Users lock a whiteboard's height and tilt by hand with one of these on each side of the stand, so 60,000 are needed a year.

- It turns on an M8 bolt whose end stands 13.3 mm out of the hub's flat face. The hub is 54 mm across.
- A steel washer, 24 mm across and 2 mm thick, lies on that face and takes the clamp force of 1,250 N.
- The thread is in a bought brass body, 13 mm long and 12 mm across flats, with a round groove at mid-length, 2.5 mm wide and 10.5 mm across. The knob must drive it and never come loose from it.
- Adults and older pupils must reach 2 N·m with bare fingers.
- The washer should not show, and the knob must not rub on the hub.
- Indoor use, with hand grease and alcohol cleaner.

Two newton metres by finger grip calls for diameter. At 56 mm, the fingers push with about 36 N on each side. Six flutes, 3.5 mm deep, keep them from slipping.

The knob is injection-moulded in glass-filled nylon around the brass body. The hexagon carries the torque, and plastic in the groove stops the body from pulling out. An 18 mm boss leaves about 2 mm of plastic over the hexagon's corners.

The brass lies 1.2 mm inside the rim and bears on the 2 mm washer. The rim therefore hides the washer but clears the hub by 0.8 mm, and metal takes the clamp force. About 11 mm of thread engages.

A solid knob this size would sink and cool slowly, so it is a shell with 2.5 mm walls that follow the flutes. Six 1.5 mm ribs tie it to the boss. The height of 16 mm just covers the brass body.

The model, in FreeCAD:

```python
"""Knob. Z runs outward from the rim, which lies 0.8 mm off the hub's flat face."""

from math import cos, radians, sin, tan

import FreeCAD as App
import Part
from FreeCAD import Vector

DRAFT = 1
FINE_DRAFT = 0.75
WASHER_T = 2
INSERT_AF, INSERT_L, INSERT_WAIST, INSERT_GROOVE = 12, 13, 10.5, 2.5  # hexagonal M8 insert
KNOB_D, KNOB_H, KNOB_GAP, KNOB_COLLAR, KNOB_R = 56, 16, 0.8, 5, 4
FLUTES, FLUTE_R, FLUTE_DEPTH = 6, 20, 3.5
KNOB_WALL, KNOB_BOSS_D, KNOB_RIB, INSERT_AT = 2.5, 18, 1.5, WASHER_T - KNOB_GAP

ORIGIN, Z = Vector(0, 0, 0), Vector(0, 0, 1)


def drafted(radius, height, draft, base=ORIGIN, direction=Z):
    """Round body that narrows by the draft angle along its direction."""
    end_radius = radius - height * tan(radians(draft))
    return Part.makeCone(radius, end_radius, height, base, direction)


def insert_body():
    corner_r = INSERT_AF / 2 / cos(radians(30))
    corners = [
        Vector(corner_r * cos(radians(a)), corner_r * sin(radians(a)), 0)
        for a in range(0, 360, 60)
    ]
    hexagon = Part.Face(Part.makePolygon(corners + corners[:1]))
    body = hexagon.extrude(Vector(0, 0, INSERT_L))
    # the knob's plastic keys into this groove
    groove_at = Vector(0, 0, (INSERT_L - INSERT_GROOVE) / 2)
    groove = Part.makeCylinder(INSERT_AF, INSERT_GROOVE, groove_at).cut(
        Part.makeCylinder(INSERT_WAIST / 2, INSERT_GROOVE, groove_at)
    )
    return body.cut(groove)


flute_at, roof = KNOB_D / 2 + FLUTE_R - FLUTE_DEPTH, KNOB_H - KNOB_WALL
knob = drafted(KNOB_D / 2, KNOB_H, DRAFT)
top_edges = [e for e in knob.Edges if e.CenterOfMass.z > KNOB_H - 0.01]
knob = knob.makeFillet(KNOB_R, top_edges)
flute = drafted(FLUTE_R, KNOB_H, -DRAFT, Vector(flute_at, 0, KNOB_COLLAR))

# hollow, with ribs and a boss for the insert
mouth = drafted(KNOB_D / 2 - KNOB_WALL, KNOB_COLLAR - KNOB_WALL, DRAFT)
hollow = drafted(
    KNOB_D / 2 - KNOB_WALL - 0.3,
    KNOB_H - KNOB_COLLAR,
    DRAFT,
    Vector(0, 0, KNOB_COLLAR - KNOB_WALL),
)
flute_wall = drafted(
    FLUTE_R + KNOB_WALL,
    KNOB_H - KNOB_COLLAR,
    -DRAFT,
    Vector(flute_at, 0, KNOB_COLLAR - KNOB_WALL),
)

# the rib starts inside the boss and ends inside the wall; the wedge's Y is turned up to Z
rib_start = KNOB_BOSS_D / 4
rib_end = KNOB_D / 2 - FLUTE_DEPTH - KNOB_WALL / 2
rib_draft = (roof - KNOB_COLLAR) * tan(radians(FINE_DRAFT))
rib = Part.makeWedge(
    rib_start, KNOB_COLLAR, rib_draft - KNOB_RIB / 2,
    -KNOB_RIB / 2, rib_start,
    rib_end - rib_draft, roof, KNOB_RIB / 2 - rib_draft,
    KNOB_RIB / 2, rib_end,
).rotated(ORIGIN, Vector(1, 0, 0), 90)
boss = drafted(KNOB_BOSS_D / 2, roof - INSERT_AT, FINE_DRAFT, Vector(0, 0, roof), -Z)

angles = [i * 360 / FLUTES for i in range(FLUTES)]
for angle in angles:
    knob = knob.cut(flute.rotated(ORIGIN, Z, angle))
    hollow = hollow.cut(flute_wall.rotated(ORIGIN, Z, angle))
knob = knob.cut(mouth).cut(hollow)
ribs = [rib.rotated(ORIGIN, Z, angle) for angle in angles]
knob = knob.multiFuse(ribs + [boss]).removeSplitter()
knob = knob.cut(insert_body().translated(Vector(0, 0, INSERT_AT)))

result = knob.removeSplitter()
Part.show(result)
```
